Something has to seat the satellite receiver on the deck of our drone and keep it quiet. The receiver is 22 mm square, 7 mm tall and weighs 8 g. Its underside is a flat metal shield, 20 mm square.

Datum: the receiver's centre, on the deck. The deck is flat ABS. The inside of the cover above is 10.7 mm from the deck, and the receiver mustn't touch it. A flat lead of seven cores, 6.6 mm wide, leaves the receiver's underside at (4, 5) and goes straight down through an opening of 10 x 5 mm in the deck.

The rotors shake the hull at 87 to 133 Hz. The receiver is placed by hand in one go, with no room for tools around it. Dry weather, up to 35 °C; 30,000 a year.

Foam tape, sticky on both faces, places and holds an 8 g receiver in one move and keeps it from rattling. It doesn't take away the rotors' shake. A firm foam of 0.3 MPa under the shield, 361 mm² without the hole, has a stiffness of 0.3 x 361 / 2 = 54 N/mm, and 8 g on that resonates at about 410 Hz. At 87 to 133 Hz the receiver so moves with the hull, and up to 12% more. It has no gyro or accelerometer that this would upset. Order the foam at 0.3 MPa or firmer: a much softer one would resonate with the rotors. Screws would need bosses, and a driver couldn't reach them.

Under the cover there are 10.7 - 7 = 3.7 mm to share. A pad 2 mm thick leaves 1.7 mm of air above the receiver, so it stays clear of the cover.

The pad has the receiver's own outline, 22 mm square with 2 mm corners. The operator can line it up by its edges, and the shield is supported out to its edges.

A round hole of 7 mm at (4, 5) clears the 6.6 mm lead. It leaves 2.5 mm of foam to the nearest edge, enough to cut and handle without tearing. A steel-rule die cuts outline and hole together.

The model, in CadQuery:

```python
"""Satellite pad."""

import cadquery as cq

GPS_Y, GPS_SIZE, GPS_PAD_T, GPS_PAD_HOLE, GPS_LEAD = -52, 22, 2, 7, (4, -47)


def flat(width, length, thickness, radius):
    return (
        cq.Workplane("XY")
        .box(width, length, thickness, centered=(True, True, False))
        .edges("|Z")
        .fillet(radius)
    )


cushion = flat(GPS_SIZE, GPS_SIZE, GPS_PAD_T, 2).cut(
    cq.Workplane("XY")
    .center(GPS_LEAD[0], GPS_LEAD[1] - GPS_Y)
    .circle(GPS_PAD_HOLE / 2)
    .extrude(GPS_PAD_T)
)

result = cushion
```
